- Job: the middle housing of a servo motor. It holds the stator core, joins two end brackets and sheds about 75 W.
- Datum: front end face and motor axis; angles run from +x toward +y. The rear bracket seats at 90 mm.
- Core: 74.1 mm across, from 11.6 to 75.65 mm. A tab 3 mm wide reaches 38.2 mm radius at 250°.
- Bracket spigots, 2.5 mm long: 72.95 mm in front, 73.95 mm behind.
- Four M4 screws run right through, on an 82 mm circle at 30°, 120°, 210° and 300°.
- A rubber grommet for the power leads, 17 x 5 mm, sits at the rear end on +y.
- Four M6 mounting bolts with 12 mm washers, on a 90 mm circle at 45° and every 90°, are fitted alongside.
- Room: 90 mm square.
- Torque 7.1 N m; up to 105 °C.
- 30,000 a year.

Everything but the bore and the lead exit runs the full length, so an extrusion in 6063-T6 suits: it conducts heat well and needs no draft. The section has four flat bands, 49 mm wide and 80 mm across. Between them the corners drop to 38.8 mm radius, which clears the washers at 39 mm.

The die also forms the four 4.5 mm screw holes and a 3.3 mm groove for the core's tab. After sawing to length, one chucking bores 74 mm from the rear and 73 mm in front. The 0.5 mm step between them, 11.6 mm in, stops the core.

The core is 0.1 mm oversize, so the frame is shrunk on. Averaged round the ring, the hoop stress is 70,000 × 0.1 / 74 = 95 MPa. The thinnest wall, about 1.8 mm at the corners and beside the screw holes, carries more, so the fit needs a test. A notch 17 mm wide and 5 mm deep, open to the rear, lets the grommet drop in with its leads already threaded.

The model, in CadQuery:

```python
"""Frame."""

import math
import cadquery as cq

SIZE = 80
BAND = 49  # the four flat sides, between the corner recesses
WEB_D = 77.6  # floor of the corner recesses; it clears the washers of the M6 mounting bolts
BAND_R, RECESS_R = 2, 3
FRONT_L = 15
FRAME_L = 90
PILOT_H = 3
SCREW_CIRCLE, SCREW_ANGLE = 82, 30  # the four M4 screws, one in each band, 30 degrees from its middle
LEAD_IN = 0.5
CLEAR = {2: 2.4, 2.5: 2.7, 3: 3.4, 4: 4.5}
FRONT_BEARING = (20, 47, 14, 28.6, 7.9)  # 6204; clamped, it locates the shaft
RETAINER_T = 1.9
CORE_D = 74
TAB_W, TAB_H, TAB_ANGLE, TAB_PLAY = 3, 1.2, 250, 0.3  # keys the core in a groove of the frame
INSULATOR_T = 3.2
COIL_END = 4.4
COIL_ROOM = 2.7  # from the coil ends to the bearing retainer
FRAME_BORE = 73  # ahead of the core's shoulder
FRONT_LIP = 1.8
CLIP_ROOM_L = 1.6
GROMMET_W = 17
GROMMET_L = 5
CLIP_ROOM_Z = FRONT_LIP - PILOT_H
FRONT_BEARING_Z = CLIP_ROOM_Z + CLIP_ROOM_L
RETAINER_Z = FRONT_BEARING_Z + FRONT_BEARING[2]
COIL_FRONT_Z = RETAINER_Z + RETAINER_T + COIL_ROOM
CORE_Z = COIL_FRONT_Z + COIL_END + INSULATOR_T


def polar(radius, angle):
    return radius * math.cos(math.radians(angle)), radius * math.sin(math.radians(angle))


QUARTERS = (0, 90, 180, 270)
BODY_SCREWS = [polar(SCREW_CIRCLE / 2, SCREW_ANGLE + a) for a in QUARTERS]


def axis_distance(edge):
    center = edge.Center()
    return math.hypot(center.x, center.y)


def make_body(length):
    """The section that frame, brackets and cap share: four flat bands and four recesses."""
    return (
        cq.Workplane("XY")
        .rect(SIZE, BAND)
        .extrude(length)
        .union(cq.Workplane("XY").rect(BAND, SIZE).extrude(length))
        .union(cq.Workplane("XY").circle(WEB_D / 2).extrude(length))
        .edges("|Z")
        .filter(lambda e: axis_distance(e) < SIZE / 2)
        .fillet(RECESS_R)
        .edges("|Z")
        .filter(lambda e: axis_distance(e) > (SIZE + 5) / 2)
        .fillet(BAND_R)
    )


def make_frame():
    shoulder, front, rear = CORE_Z - FRONT_L, FRAME_BORE / 2, CORE_D / 2
    bore = (
        cq.Workplane("XZ")
        .polyline([
            (0, 0),
            (front + LEAD_IN, 0),
            (front, LEAD_IN),
            (front, shoulder),
            (rear, shoulder),
            (rear, FRAME_L - LEAD_IN),
            (rear + LEAD_IN, FRAME_L),
            (0, FRAME_L),
        ])
        .close()
        .revolve(360, (0, 0), (0, 1))
    )
    groove = (
        cq.Workplane("XY")
        .box(4 * TAB_H, TAB_W + TAB_PLAY, FRAME_L, centered=(False, True, False))
        .edges("|Z")
        .fillet(LEAD_IN)
        .translate((CORE_D / 2 + TAB_H + TAB_PLAY - 4 * TAB_H, 0, 0))
        .rotate((0, 0, 0), (0, 0, 1), TAB_ANGLE)
    )
    screws = cq.Workplane("XY").pushPoints(BODY_SCREWS).circle(CLEAR[4] / 2).extrude(FRAME_L)
    # notch for the power leads
    notch = cq.Workplane("XY", origin=(0, SIZE / 2, FRAME_L)).box(GROMMET_W, SIZE / 4, 2 * GROMMET_L)
    return make_body(FRAME_L).cut(screws).cut(groove).cut(bore).cut(notch)


result = make_frame()
```
